The lifting cylinder of a pallet truck pushes up on a 25 mm pin, and a pair of these plates passes that push into the fork frame. From the pin's axis, the frame's front wall is 63 mm ahead and its 10 mm heel plate 114 mm behind; both are upright. A lid lies 88 mm above the pin and slopes down from just behind it to 45 mm above at the rear. The cylinder's eye is 23 mm wide with a spherical bearing, and the plates stand 26 mm apart. Its rod, 30 mm thick, begins 31 mm under the pin's axis and must stay clear below the plates. At the relief valve's 125 bar the 50 mm piston gives 24.5 kN, half to each plate. The pin's keeper is held by an M6 screw 26 mm ahead of the axis. Yearly need: 400.

Each rib is a short beam between the front wall and the heel plate, loaded with 12.3 kN at the pin. The moment there is 12.3 × 63 × 114/177 = 500 N m. In 12 mm S355, 92 mm deep at the pin, the section left beside the bore has a modulus of about 11,900 mm³, so the stress is 42 MPa.

The lower edge lies 28 mm under the axis. The upper edge slopes down to the rear under the lid, which keeps the height where the moment is greatest.

Laser cutting gives the outline, and a 30 mm tenon at the rear sets the rib in a slot of the heel plate. The pair is welded on a mandrel, which keeps the two holes in line within 0.2 mm. The hole is 25.25 mm, so that much misalignment doesn't bind the 25 mm pin. The eye's spherical bearing takes up the pin's tilt, and no boring after welding is needed. The keeper's M6 thread is cut in the plate.

CAD program (build123d, mm):

```python
"""Head rib. x runs to the rear and z up; the pin's axis is at x = 293, z = 684, not at the origin."""

from math import asin, cos, degrees, radians, sin
from build123d import *

LUG_T = 12  # thickness of the rib
EYE_R = 26
TENON = 30
TENON_DEEP = 8
LIFT, RAISED = 120, 10
ARM = 190
LINK_BACK = 14
LINK_RISE = 298
PIVOT_A = (165, 164)  # a pivot of other parts; the rib's shape doesn't depend on it
ARM_ANGLE = degrees(asin((RAISED - LIFT / 2) / ARM))
PIN_D = 25
BUSH_D = 28
SMALL_PIN_D = 20
SMALL_BUSH_D = 23
KEEPER_OFF = 26
CYLINDER_HOLE = 25.25
FITS = (PIN_D, BUSH_D, SMALL_PIN_D, SMALL_BUSH_D, CYLINDER_HOLE)
LEAD_IN = 0.5
CYLINDER_FOOT = (290, 349)
CYLINDER_HEAD = (293, 684)
HOUSING_FRONT = 224
HEEL_X = 417
HOUSING_T = 6
HEEL_T = 10
SLOPE_X = 299
SLOPE_LOW = 729


def swung(origin, angle, along, across=0):
    """The point that lies along and across a line from origin at this angle."""
    a = radians(angle)
    return origin[0] + along * cos(a) - across * sin(a), origin[1] + along * sin(a) + across * cos(a)


PIVOT_B = swung(PIVOT_A, ARM_ANGLE, ARM)  # likewise
LINK_A, LINK_B = [(x + LINK_BACK, z + LINK_RISE) for x, z in (PIVOT_A, PIVOT_B)]
HEEL_IN, HOUSING_IN = HEEL_X - HEEL_T, HOUSING_FRONT + HOUSING_T
HEAD_TENONS = (CYLINDER_HEAD[1] + 5,)
KEEPER_ANGLES = {PIVOT_A: 90, PIVOT_B: 90, LINK_A: -135, LINK_B: 90, CYLINDER_FOOT: 145, CYLINDER_HEAD: 180}  # from each pin to its keeper's screw


def outline(*corners):
    """A polygon; a third number rounds that corner."""
    with BuildSketch() as sketch:
        Polygon(*[c[:2] for c in corners], align=None)
        for c in corners:
            if len(c) > 2 and c[2]:
                fillet(sketch.vertices().sort_by_distance((c[0], c[1], 0))[0], c[2])
    return sketch.sketch


def mouths(part):
    """The edges of all bores that take a pin or a bush."""
    return part.edges().filter_by(GeomType.CIRCLE).filter_by(lambda e: e.is_closed and round(2 * e.radius, 2) in FITS)


def upright_plate(shape, t, holes=()):
    """A plate that stands along the truck, centred on y = 0; holes: (x, z, diameter)."""
    with BuildPart() as plate:
        with BuildSketch(Plane.XZ):
            add(shape)
            for x, z, d in holes:
                with Locations((x, z)):
                    Circle(d / 2, mode=Mode.SUBTRACT)
        extrude(amount=t / 2, both=True)
        if mouths(plate):
            chamfer(mouths(plate), LEAD_IN)
    return plate.part


def keeper_screw(pivot):
    return swung(pivot, KEEPER_ANGLES[pivot], KEEPER_OFF)


def lug_plate(shape, pivot, tenons, holes=(), keeper=True, bore=PIN_D):
    """A lug with its pin hole, the thread of the pin's keeper, and tenons (x, z) on the edge that is welded."""
    with BuildSketch() as blank:
        add(shape)
        for x, z in tenons:
            with Locations((x, z)):
                Rectangle(TENON, 2 * TENON_DEEP, rotation=90 * (x == HEEL_IN))
    return upright_plate(blank.sketch, LUG_T, [(*pivot, bore), *[(*keeper_screw(pivot), 6)] * keeper, *holes])


low, top = CYLINDER_HEAD[1] - EYE_R - 2, SLOPE_LOW - 6

result = lug_plate(outline((HOUSING_IN, low), (HEEL_IN, low), (HEEL_IN, top), (SLOPE_X, top + 25), (HOUSING_IN, top + 25)), CYLINDER_HEAD, [(HEEL_IN, z) for z in HEAD_TENONS], bore=CYLINDER_HOLE)
```
